We need a fixed pin for the main spring of a snap switch to push against. It stands out from a 2.5 mm steel plate with a 6.1 mm hole; measure from the plate's face on the spring's side.

The spring surrounds a flat rod 2.5 mm thick and ends on a washer 20 mm across with a 13 mm bore. The washer rests against the side of the pin, centred 16 mm from the plate, and must not wander more than about a millimetre along it. The rod has a 6.4 mm slot. It slides over the pin and swings about 15° each way as the switch is thrown.

The push is 153 N at most (36 mm × 4.24 N/mm), square to the pin. Rod, spring and washer go on together from the free end, after the pin is in place, and must be removable. Behind the plate there is room for a nut. We make 2,000 switches a year, with one pin in each.

The pin is a short cantilever, so the root needs most care. I turn it from free-cutting steel bar and zinc plate it.

A collar 12 mm across is drawn tight against the plate by an M6 thread and a locking nut. The wide collar takes the bending into the plate, so the thread mainly pulls. The thread is 12 mm long: 2.5 mm for the plate, 7 mm for the nut and a little over.

The collar is a hexagon 12 mm across flats, which I get by turning the pin from 12 mm hexagon bar. A round collar would give a spanner no hold, so the pin could turn with the locking nut before it is tight.

The collar is 5.5 mm long and also locates the washer. From there a 6 mm journal runs to the clip's groove at 26.5 mm. That leaves 21 mm for the 20 mm washer, centred at 16 mm. At the collar the journal sees 153 × 10.5 = 1,610 Nmm, or 76 MPa.

The journal has 0.4 mm of play in the rod's slot. An E-clip in a 4 mm groove keeps everything on and can be pulled off for service.

The part in OpenSCAD (millimetres):

```openscad
// Abutment pin.

$fn = 96;

// DIN 6799
CLIP_SEAT = 4;
CLIP_GROOVE = 0.75;
CLIP_END = 2;
PIN_HEAD = 12;  // across flats
PIN_COLLAR = 5.5;
PIN_END = 6;
PIN_THREAD = 12;
SEAT_RING = [20, 13, 2];
PIN_GROOVE = PIN_COLLAR + SEAT_RING[0] + 1;
THREAD_D = 6;  // M6
CHAMFER = 0.5;

module pin() {
    groove_top = PIN_GROOVE + CLIP_GROOVE;
    top = groove_top + CLIP_END;

    // The collar is a hexagon, so that a spanner holds the pin against its nut.
    cylinder(d = PIN_HEAD / cos(30), h = PIN_COLLAR, $fn = 6);

    rotate_extrude()
        polygon([
            [0, -PIN_THREAD],
            [THREAD_D / 2 - CHAMFER, -PIN_THREAD],
            [THREAD_D / 2, -PIN_THREAD + CHAMFER],
            [THREAD_D / 2, 0],
            // A pin's journal, with the groove for its E-clip.
            [PIN_END / 2, PIN_COLLAR],
            [PIN_END / 2, PIN_GROOVE],
            [CLIP_SEAT / 2, PIN_GROOVE],
            [CLIP_SEAT / 2, groove_top],
            [PIN_END / 2, groove_top],
            [PIN_END / 2, top - CHAMFER],
            [PIN_END / 2 - CHAMFER, top],
            [0, top]
        ]);
}

pin();
```
